In a toy's water pump, a motor-driven gear turns a second one, and the pair carries water round between them. We need the second one.

Its mate has 14 teeth of module 0.5 with a 20° pressure angle, is 2.9 mm wide and turns at up to 9,000 rpm in half-second bursts. Both must turn at the same speed. Your gear runs loose on a fixed steel pin of 1.5 mm, 7.0 mm from the mate's axis. Its chamber is a round bore of 8.24 mm, 3.1 mm deep, with a flat floor and a flat cover that seal against the gear's faces.

The pump works at 20 kPa. If it jams, the motor stalls at 1.6 mN m. Water is the only lubricant. The quantity is 100,000 a year.

Equal speed at 7.0 mm centres fixes 14 teeth of module 0.5, which gives 8.0 mm over the tips and 0.12 mm to the chamber's wall. At 2.9 mm wide it matches its mate and has 0.2 mm of end play in all.

Acetal runs on steel with water alone, and it moulds small teeth cleanly. Strength is no issue: a stalled motor puts 1.6 mN m / 3.5 mm = 0.46 N on a tooth. Each tooth is 0.06 mm thinner than nominal, so small errors in the centres don't make the pair bind.

The bore is 1.64 mm, which leaves 0.14 mm of play across the pin for a film of water and for moulding tolerance.

Both faces and all the tips seal, so a gate's stub has no harmless place on them. The gate therefore lies in a pit in one face, 1.3 mm across and 0.3 mm deep, midway between bore and tooth roots.

The model, in build123d:

```python
"""Idler gear."""

import math
from build123d import *

SIDES = (-1, 1)
DRAFT = 0.6
SHAFT_D = 1.5
MODULE = 0.5
TEETH = 14
GEAR_W = 2.9
BACKLASH = 0.06
GATE_R = 1.85
GATE_PIT_D = 1.3
GATE_PIT = 0.3


def lean(length, draft=DRAFT):
    return abs(length) * math.tan(math.radians(draft))


def peg(tip, root, d, draft=DRAFT):
    """A boss or hole that is d across at its tip and widens by the draft toward its root."""
    way = Vector(root) - Vector(tip)
    plane = Plane(tip, z_dir=way)
    return Solid.make_cone(d / 2, d / 2 + lean(way.length, draft), way.length, plane) if draft else Solid.make_cylinder(d / 2, way.length, plane)


def peg_z(at, tip, root, d, draft=DRAFT):
    return peg((*at, tip), (*at, root), d, draft)


def gear_blank():
    """An involute spur gear, 20 degree pressure angle, with a tooth on +x."""
    pitch = MODULE * TEETH / 2
    base, tip, root = pitch * math.cos(math.radians(20)), pitch + MODULE, pitch - 1.25 * MODULE
    involute = lambda r: math.tan(math.acos(base / r)) - math.acos(base / r)
    half = lambda r: (math.pi * MODULE / 2 - BACKLASH) / (2 * pitch) + involute(pitch) - involute(max(r, base))
    spot = lambda r, a: (r * math.cos(a), r * math.sin(a))
    with BuildPart() as p:
        with BuildSketch():
            with BuildLine():
                for k in range(TEETH):
                    a, step = 2 * math.pi * k / TEETH, 2 * math.pi / TEETH
                    for s in SIDES:
                        Line(spot(root, a + s * half(root)), spot(base, a + s * half(base)))
                        ThreePointArc(*(spot(r, a + s * half(r)) for r in (base, pitch + 0.1, tip)))
                    ThreePointArc(*(spot(tip, a + s * half(tip)) for s in (-1, 0, 1)))
                    ThreePointArc(spot(root, a + half(root)), spot(root - 0.05, a + step / 2), spot(root, a + step - half(root)))
            make_face()
        extrude(amount=GEAR_W)
        add(peg_z((-GATE_R, 0), GEAR_W - GATE_PIT, GEAR_W, GATE_PIT_D - 0.2, 18), mode=Mode.SUBTRACT)
    return p.part


with BuildPart() as p:
    add(gear_blank())
    Hole(SHAFT_D / 2 + 0.07)

result = p.part
```
